Two round leads, each 6.2 mm across and 11 mm apart, enter a motor's painted, cast aluminium hood side by side. Someone will pull on them, and none of that may reach the plugs inside. Design the piece that grips both on the floor of their channel. The channel is 21 mm wide, 7.4 high and 7.5 long there, with its corners rounded by up to 1 mm, and a tool can reach it only from below, through a floor 2.2 mm thick. The floor's screw hole lies midway between the leads, 5.3 mm from the channel's inner end. One lead's braided shield is folded back over its jacket and has to be earthed to the hood at this place. Indoor use, with 2,000 needed a year.

The grip should not depend on how hard someone turns a screw. So this is a saddle that is drawn down until its feet land on the floor. Its two arches are 6.2 mm wide but only 5.5 high, which squeezes each jacket by at least 0.7 mm every time.

With access from below, the thread is in the saddle: one M2.5 hole in the 4.8 mm web between the arches. One screw there pulls on both leads equally. To meet the hole in the floor, the thread is 2.1 mm from the saddle's outer end and 4.9 mm from its inner one.

The saddle is 20 mm wide, 6.6 high and 7 long, and fits the channel with a little room to spare. That leaves 1.1 mm over the arches and 1.4 mm at the outer feet, of which 0.9 mm lands on the floor.

It is 6061, left bare, because it must carry the shield's current from braid to hood; anodising would insulate it. So would the hood's paint, which must be kept off the floor where the feet land. The outline is milled from flat bar, then the piece is faced to length and tapped. The upper corners are rounded to 1.5 mm to suit the channel. The lower outer corners have a 0.5 mm chamfer. Left sharp, they would meet the rounding at the channel's floor and hold the feet off it, by 0.06 mm with a 0.8 mm rounding and by 0.13 mm with the full 1 mm, which would take as much from the squeeze. With the chamfer the feet end 9.5 mm from the middle, where even the full rounding only begins.

CAD program (build123d, mm):

```python
"""Lead clamp. Drawn down until it lands on the hood, it squeezes both jackets by 0.7 and earths the shield that is folded back under it."""

from build123d import *

UP = (Align.CENTER, Align.CENTER, Align.MIN)
CUT = Mode.SUBTRACT
SUNK_M = 2.5
LEAD_D = 6.2
LEADS = [(5.5, 21.3), (-5.5, 21.3)]  # encoder, motor
CLAMP_W = 20
CLAMP_H = 6.6
CLAMP_ARCH = 5.5
CLAMP_ENDS = (-2.1, 4.9)  # outer and inner end, from the screw's axis


def clamp_outline():
    with BuildSketch() as outline:
        Rectangle(CLAMP_W, CLAMP_H, align=(Align.CENTER, Align.MIN))
        fillet(outline.vertices().group_by(Axis.Y)[-1], 1.5)
        chamfer(outline.vertices().group_by(Axis.Y)[0], 0.5)  # clears the rounding at the channel's floor
        with Locations([(x, 0) for x, _ in LEADS]):
            SlotOverall(2 * CLAMP_ARCH, LEAD_D, 90, mode=CUT)
    return outline.sketch


with BuildPart() as clamp:
    extrude(Pos(Z=CLAMP_ENDS[0]) * clamp_outline(), CLAMP_ENDS[1] - CLAMP_ENDS[0], dir=(0, 0, 1))
    with Locations(Plane.ZX):
        Cylinder(SUNK_M / 2, CLAMP_H, align=UP, mode=CUT)

result = clamp.part
```
